The bench carries a microplate reader's optics, about 3 kg, above a chamber at 55 °C. 400 a year; two people lift the instrument, so weight counts.

Coordinates are (x from centre line, y from front panel's inner face). The rear panel is at y 424. Cables rise outside x 175. Insulating strips on the side walls support it at x ±151.2, with M3 screws at y 30, 200, 390.

Upright lens barrels with 6 mm long M22x1 spigots: (46, 132), (46, 174). M8x1 sensor: (54, 372). Injector tips, 8 mm: (19, 123), (19, 141). Heater leads, 19 mm grommets: (58, 85), (58, 230).

M3 feet:
- monochromators: x -151, -59, -46, 46 at y 275, 350
- lamp: x -129, -113 at y 149
- detector: x -24, -8 at y 197
- board: x 75, 165 at y 163, 260, 357
- fuse: x 100 at y 369, 391

M4 connector bracket: x 126, 158 at y 408.

The units on the bench screw in from above, and below most of it lies the closed chamber, where no nut can be reached. So the plate itself must hold the threads. At 6.35 mm it gives an M3 screw two diameters, and it takes the whole 6 mm spigot of a lens barrel, whose shoulder then stands square on the face.

It also stays flat. With 30 N at the middle of the 302 mm span, 30 x 302³ / (48 x 69,000 x 9,034) is 0.03 mm. The holes take at most about 70 mm from the 423.4 mm width of any section; with that loss all the way across it would still be 0.033 mm. The aluminium plate weighs 2.5 kg; in steel it would be 7.2 kg.

The outline is 344 x 423.4 mm. The width leaves 5.5 mm of metal beside the outermost board screws and stays inside the cables. The length keeps 0.3 mm from each warm end panel, so that no heat passes by contact. The plate is laser-cut from 6061, then drilled and tapped.

On a plain blank nothing could be mounted, so the plate has 35 holes at the places listed above: six of 3.4 mm, through which the strips' M3 screws pass into the side walls, two of 8 mm for the injector tips, two of 19 mm for the grommets, and 25 tapped ones: two M22x1, one M8x1, twenty M3 and two M4. The six are clear because a thread there could hold the plate off the strips. The program draws the tapped holes at their drill sizes: 21, 7, 2.5 and 3.3 mm.

CAD program (CadQuery, mm):

```python
"""Bench, its tapped holes drawn at their drill sizes. y 0 lies 200 mm behind the front panel's inner face, z 0 is the underside."""

import cadquery as cq

PLATE = 6.35
CHAMBER_FRONT = -200
CHAMBER_REAR = 224

WIDTH = 344
DEPTH = (CHAMBER_REAR - 0.3) - (CHAMBER_FRONT + 0.3)

# Places of the holes: x from the centre line, y from the front panel's inner face
STRIP_SCREWS = [(x, y) for x in (-151.2, 151.2) for y in (30, 200, 390)]
INJECTOR_TIPS = [(19, 123), (19, 141)]
GROMMETS = [(58, 85), (58, 230)]
BARRELS = [(46, 132), (46, 174)]
SENSOR = [(54, 372)]
FEET = (
    [(x, y) for x in (-151, -59, -46, 46) for y in (275, 350)]  # monochromators
    + [(-129, 149), (-113, 149)]  # lamp
    + [(-24, 197), (-8, 197)]  # detector
    + [(x, y) for x in (75, 165) for y in (163, 260, 357)]  # board
    + [(100, 369), (100, 391)]  # fuse
)
BRACKET = [(126, 408), (158, 408)]

result = (
    cq.Workplane("XY", origin=(0, (CHAMBER_FRONT + CHAMBER_REAR) / 2, 0))
    .rect(WIDTH, DEPTH)
    .extrude(PLATE)
    .edges("|Z")
    .fillet(6)
    .faces(">Z")
    .workplane(origin=(0, CHAMBER_FRONT, 0))
    .pushPoints(STRIP_SCREWS)
    .hole(3.4)  # clear for M3
    .pushPoints(INJECTOR_TIPS)
    .hole(8)
    .pushPoints(GROMMETS)
    .hole(19)
    .pushPoints(BARRELS)
    .hole(21)  # tapped M22x1
    .pushPoints(SENSOR)
    .hole(7)  # tapped M8x1
    .pushPoints(FEET)
    .hole(2.5)  # tapped M3
    .pushPoints(BRACKET)
    .hole(3.3)  # tapped M4
)
```
